Gas at 703 bar has to be sealed between a plain tube and the mouth of a fitting body. This ring does it by being squeezed permanently, once. Distances are from the body's mouth, positive outward.

- **Tube:** annealed stainless, 6.35 ±0.13 mm.
- **Body seat:** 316, a cone 20° to the axis, 8.3 mm at the mouth and narrowing inward to 6.5 mm.
- **Hard gripping ring behind:** its tip is at 2.65 mm, 7.1 mm across, with a nose 30° to the axis that widens to a 7.9 mm waist. Its wider rim starts at 4.15 mm. This ring must turn that tip inward, onto the tube, as the two close by a further 0.64 mm.
- **Surrounding nut:** 9.9 mm bore.

The nut advances 1.59 mm in all and pushes with about 6.3 kN. The gas is high purity. We use 3,000 a year.

The ring must yield onto the tube and touch clean gas, so it is 316, turned from bar and left unhardened.

Its outer cone is 17° to the axis, shallower than the 20° seat. Only the nose touches at first, and it closes on the tube before the rest wedges. The nose is 7.1 mm over a 6.5 mm bore, a 0.3 mm wall that bends readily.

The rear mouth is a 45° cone opening to 8.1 mm. It is steeper than the gripping ring's 30° nose, so it meets the tip and turns it inward. The 7.9 mm waist passes the rim with 0.1 mm a side, but meets the cone after 0.29 mm of the 0.64 mm. The gripping ring's 6.5 mm bore starts at most 0.14 mm a side off the tube, so its tip is down by then. The last 0.35 mm must squeeze the waist or spread this mouth. Cut open a tightened joint before the first batch, to see that the mouth has not spread as far as the nut.

At 4.8 mm long, the rear face stands 1.0 mm short of the other ring's rim, more than the 0.64 mm they close. The 9.2 mm outside leaves 0.35 mm a side in the nut.

Cone, mouth and bore are cut in one chucking. The ring is parted off at the rear rim, which seals nothing.

CAD program (CadQuery, mm):

```python
"""Front ferrule. Z runs outward from its nose, which starts 1.65 mm inside the body's mouth."""

import math
import cadquery as cq

TUBE_BORE = 6.5  # for 6.35 +-0.13 tube to ASTM A269
FERRULE_D, NOSE_D = 9.2, 7.1
FRONT_LEN, FRONT_ANGLE = 4.8, 17  # shallower than its seat, so the nose closes first
CAM_D = 8.1  # 45 degree mouth that closes the back ferrule's nose


def rise(d_large, d_small, angle):
    """Length of a cone between two diameters, at an angle from the end face."""
    return (d_large - d_small) / 2 * math.tan(math.radians(angle))


result = (
    cq.Workplane("XZ")
    .moveTo(TUBE_BORE / 2, 0)
    .lineTo(NOSE_D / 2, 0)
    .lineTo(FERRULE_D / 2, rise(FERRULE_D, NOSE_D, 90 - FRONT_ANGLE))
    .lineTo(FERRULE_D / 2, FRONT_LEN)
    .lineTo(CAM_D / 2, FRONT_LEN)
    .lineTo(TUBE_BORE / 2, FRONT_LEN - rise(CAM_D, TUBE_BORE, 45))
    .close()
    .revolve(360, (0, 0), (0, 1))
)
```
